- Carries the tail end of a chain beam, about 1 kN, on one levelling foot. Heights are from the floor, widths from the leg's centreline.
- Beam: flat side face, M12 bolts at ±25, height 470. A bearing guide on that face starts at 558.
- Foot: M20 stud on the centreline, its top at 230, through a lug 88 wide whose top is at 200. An 18 mm high nut, 30 across flats, clamps the lug from above and must be reached with a spanner.
- The leg may be set up to 17 mm lower on the stud.
- A 41 mm cross tube meets the leg's face at height 526.
- A 6 mm cable must pass through near height 400.
- 20 a year.

The load is light, but the leg must sit flat on the beam and leave a nut free in its middle. One 9.5 mm S235 plate, laser-cut, does this without folds.

It is 114 mm wide at the top and ends at 553, 5 mm under the bearing guide. Two 13.5 mm holes take the beam's bolts, and the cross tube is welded on above them.

At the foot the plate widens to 200 mm and forks. The crotch stands on the lug at 200 and is welded to it. A slot 66 wide and 52 high above it gives the nut and a spanner room. The slot's roof at 252 leaves 22 mm over the stud, enough for the 17 mm of lowering. The two prongs run down beside the lug to 140.

Three 22 mm holes are cut through; the upper one, at 400, passes the cable.

The part in build123d (millimetres):

```python
"""Rear leg."""

from build123d import *

T10 = 9.53
CLEAR = {3: 3.4, 4: 4.5, 5: 5.5, 6: 6.6, 8: 9, 10: 11, 12: 13.5, 16: 17.5, 18: 19, 20: 22}
BAR_Z = 672
BLOCK_BOLTS = 50
TAIL_BLOCK_Z = 470
LEG_Y = (465, 8280)
LEG_TOP = (700, 553)
LEG_SLOT = (66, 52)
CROTCH = 200
LEG_HALF = ((45, CROTCH), (58, 140), (88, 140), (100, 165), (100, 250), (57, 295))
LEG_HOLES, LEG_HOLE_D = ((-22, 400), (28, 280), (-28, 280)), 22


def grid(dx, dy, nx, ny, at=(0, 0)):
    return [(at[0] + dx * (i - (nx - 1) / 2), at[1] + dy * (j - (ny - 1) / 2)) for i in range(nx) for j in range(ny)]


def pair(span, u, v):
    return grid(span, 0, 2, 1, (u, v))


def outline(*points):
    """A polygon in the sketch, whichever way round its corners are given."""
    area = sum(a[0] * b[1] - b[0] * a[1] for a, b in zip(points, points[1:] + points[:1]))
    return Polygon(*(points if area > 0 else points[::-1]), align=None)


def holes(d, places):
    if places:
        with Locations(*places):
            Circle(d / 2, mode=Mode.SUBTRACT)


LEG_BLOCKS = list(zip(LEG_Y, (BAR_Z, TAIL_BLOCK_Z)))
n = 1
stop_screws = []

half = [*LEG_HALF, (LEG_HALF[-1][0], LEG_TOP[n])]
with BuildPart() as leg:
    with BuildSketch() as face:
        outline(*half, *[(-u, z) for u, z in reversed(half)])
        fillet([corner for corner in face.vertices() if abs(corner.X) > LEG_HALF[0][0] + 1], 10)
        holes(LEG_HOLE_D, LEG_HOLES)
        holes(CLEAR[12], pair(BLOCK_BOLTS, 0, LEG_BLOCKS[n][1]))
        holes(4, stop_screws)  # M4
        with Locations((0, CROTCH)):
            RectangleRounded(LEG_SLOT[0], 2 * LEG_SLOT[1], 24, mode=Mode.SUBTRACT)  # room for the foot's stud and upper nut
    extrude(amount=T10)

result = leg.part
```
